A brazed aluminium cooler, 740 mm long, hangs level between two sheet steel hangers and carries a fan in a shroud beneath it. Its side plates are flat, 4 mm thick, and have nothing to bolt to. Each needs two ledges, one for the hanger and one for the shroud. All bolts are M8 and stand 13 mm out from the side plate's outer face, one at mid-length and one 325 mm to either side. Cooler and fan weigh about 70 kg, which the two upper ledges carry through six bolts while the fan runs. Warm, dry air surrounds them. That makes 1,200 ledges a year.

The ledge has to be welded to a finished core, so it is aluminium as well, and a plain strip keeps the welding simple. I take an extruded flat bar of 6063, 26 x 4 mm, and cut it to the core's full length, which gives the weld all of the side plate to spread over. Each bolt carries 690 / 6 = 115 N at 13 mm from the weld. Even if only 40 mm of strip round the bolt works, the stress is 115 × 13 / (40 × 4² / 6) = 14 MPa, low enough for metal softened by welding. The 9 mm holes leave 8.5 mm of strip outside them, and an M8 head clears the side plate by about 5 mm, where the weld lies. All four are alike.

The model, in CadQuery:

```python
"""Cooler flange."""

import cadquery as cq

CLEAR = {4: 4.5, 5: 5.5, 6: 6.6, 8: 9, 10: 11, 12: 13.5, 16: 18.5}
CORE_L = 740
SIDE_T = 4
SIDE_FLANGE = 30
COOLER_BOLT_OUT = 17
COOLER_BOLTS_X = (-325, 0, 325)


def make_cooler_flange():
    """Welded on after brazing: each side has one for the shroud and one for the hanger.

    y runs outward from the side plate's inner face; its outer face, where the strip begins, is at y = 4.
    """
    holes = (
        cq.Workplane("XY")
        .pushPoints([(x, COOLER_BOLT_OUT) for x in COOLER_BOLTS_X])
        .circle(CLEAR[8] / 2)
        .extrude(SIDE_T + 1)
    )
    return (
        cq.Workplane("XY")
        .moveTo(0, (SIDE_T + SIDE_FLANGE) / 2)
        .rect(CORE_L, SIDE_FLANGE - SIDE_T)
        .extrude(SIDE_T)
        .cut(holes)
    )


result = make_cooler_flange()
```
